This part carries a propeller on the end of a motor's plain shaft, under water.

- Shaft: steel, 2.3 mm, round, standing 12.6 mm out of a flat housing floor. Keep at least 1 mm clear of that floor.
- Stacked ahead of the shaft, in this order: a pronged drive nut 4.2 mm long, the propeller with a 3.2 mm bore and a hub 6.5 mm long, and a lock nut 3.6 mm long. Both nuts are 4-40 UNC.
- The drive nut needs a square face to lock against.
- Torque: 7 mN m running and 20 mN m stalled, both ways. Thrust: 2.2 N, both ways.
- Chlorinated water. School pupils fit it without a press.
- 15,000 a year.

The job is to join a plain shaft to a 4-40 thread on one centre line. I turn it from free-cutting C360 brass, which does not rust and threads cleanly.

The body is 4.8 mm across and 14 long. Its bore is 2.35 mm, so the shaft slides in by hand with a film of adhesive. Held 1.5 mm off the floor, it covers 11.1 mm of shaft, or 80 mm². Stalled, the bond carries 20 N mm / 1.15 mm = 17 N, about 0.2 MPa. A lead-in at the bore's mouth helps the shaft to start. Body and bore are cut in one chucking, which keeps them true to each other. The stud is then cut with the body held in a collet, which puts the thread on the bore's centre line.

The stud is 15 mm long for 14.3 mm of nuts and hub. A groove 2 mm in diameter at its root lets the drive nut seat on the shoulder. It is the weakest section: 16 x 20 / (π x 2³) = 13 MPa when stalled, which brass bears easily.

CAD program (build123d, mm):

```python
"""Coupler. z runs ahead along the shaft from the bore's mouth, which stands 1.5 mm off the housing floor."""

from math import radians, tan
from build123d import *

UP = Align.CENTER, Align.CENTER, Align.MIN
THREAD_D = 2.85
THREAD_L = 15
RELIEF_D, RELIEF_W = 2, 1.1
COUPLER_D, COUPLER_BODY, COUPLER_BORE_D, COUPLER_BORE_L, COUPLER_CHAMFER = 4.8, 14, 2.35, 11.5, 0.4
COUPLER_LEAD_IN = 0.3


def turned(*outline):
    """A solid of revolution about z, from (radius, z) corners."""
    with BuildPart() as solid:
        with BuildSketch(Plane.XZ):
            Polygon(*outline, align=None)
        revolve(axis=Axis.Z)
    return solid.part


def tube(d, bore, length):
    with BuildPart() as piece:
        with BuildSketch():
            Circle(d / 2)
            Circle(bore / 2, mode=Mode.SUBTRACT)
        extrude(amount=length)
    return piece.part


with BuildPart() as coupler:
    Cylinder(COUPLER_D / 2, COUPLER_BODY, align=UP)
    Cylinder(THREAD_D / 2, COUPLER_BODY + THREAD_L, align=UP)
    ends = coupler.edges().group_by(Axis.Z)
    chamfer(ends[0] + ends[-1], COUPLER_CHAMFER)
    with Locations((0, 0, COUPLER_BODY)):
        add(tube(COUPLER_D, RELIEF_D, RELIEF_W), mode=Mode.SUBTRACT)
    r = COUPLER_BORE_D / 2
    add(turned((0, 0), (r + COUPLER_LEAD_IN, 0), (r, COUPLER_LEAD_IN), (r, COUPLER_BORE_L), (0, COUPLER_BORE_L + r / tan(radians(59)))), mode=Mode.SUBTRACT)

result = coupler.part
```
